Gas passes from the first head of a vacuum pump to the second through this part. The heads' faces are 45 mm apart with their ports in line; measured from each face, a port is threaded at 13.4 mm diameter for 14 mm, narrows to a smooth 11 mm bore from 16.3 to 24.5 mm deep, and goes on as a 5 mm duct; an O-ring of 8.5 × 1.5 mm is to seal in the smooth bore. The part carries solvent and acid vapour under vacuum, warms by up to 40 K, has to go in as the heads are pushed together, and is needed 3,000 times a year.

A screwed pipe cannot be tightened between two heads that close on it, so the link just plugs in at both ends. PTFE takes the vapours, and a round part like this is turned from rod.

Each end is a 10.9 mm spigot, 23.5 mm long, which passes the unused thread. Its groove has an 8.6 mm floor, leaving the 1.5 mm O-ring 1.2 mm in the bore, a squeeze of 20%. The groove is centred 21 mm from the shoulder.

The middle is 15 mm thick, wider than the ports, so the link stays captive. It is 44 mm long in a 45 mm gap. The 1 mm of play covers its growth of about 0.2 mm and errors in the heads' spacing, and wherever it floats the O-rings stay in the smooth bores. A 5 mm hole matches the ducts.

The model, in OpenSCAD:

```openscad
// Link tube.

$fn = 96;

HEAD = 87;
HEAD_Y = 66;
DUCT = 5;
SPIGOT_D = 10.9;
SPIGOT_L = 23.5;
SEAL_AT = 21;
SEAL_GROOVE = 8.6;
SEAL_W = 2;
LINK_D = 15;
LINK_L = 2 * HEAD_Y - HEAD - 1;

// A solid of revolution about Z from (radius, z) corners.
module turned(points) {
    rotate_extrude()
        polygon(points);
}

// The end of the link that seals in a port's bore, as (radius, depth in the port).
function spigot() =
    let (r = SPIGOT_D / 2, a = SEAL_AT - SEAL_W / 2, b = SEAL_AT + SEAL_W / 2)
    [
        [r, a],
        [SEAL_GROOVE / 2, a],
        [SEAL_GROOVE / 2, b],
        [r, b],
        [r, SPIGOT_L - 0.5],
        [r - 0.5, SPIGOT_L]
    ];

end = [
    [LINK_D / 2, LINK_L / 2],
    [SPIGOT_D / 2, LINK_L / 2],
    for (p = spigot()) [p[0], LINK_L / 2 + p[1]],
    [DUCT / 2, LINK_L / 2 + SPIGOT_L]
];

turned(concat(end, [for (i = [len(end) - 1 : -1 : 0]) [end[i][0], -end[i][1]]]));
```
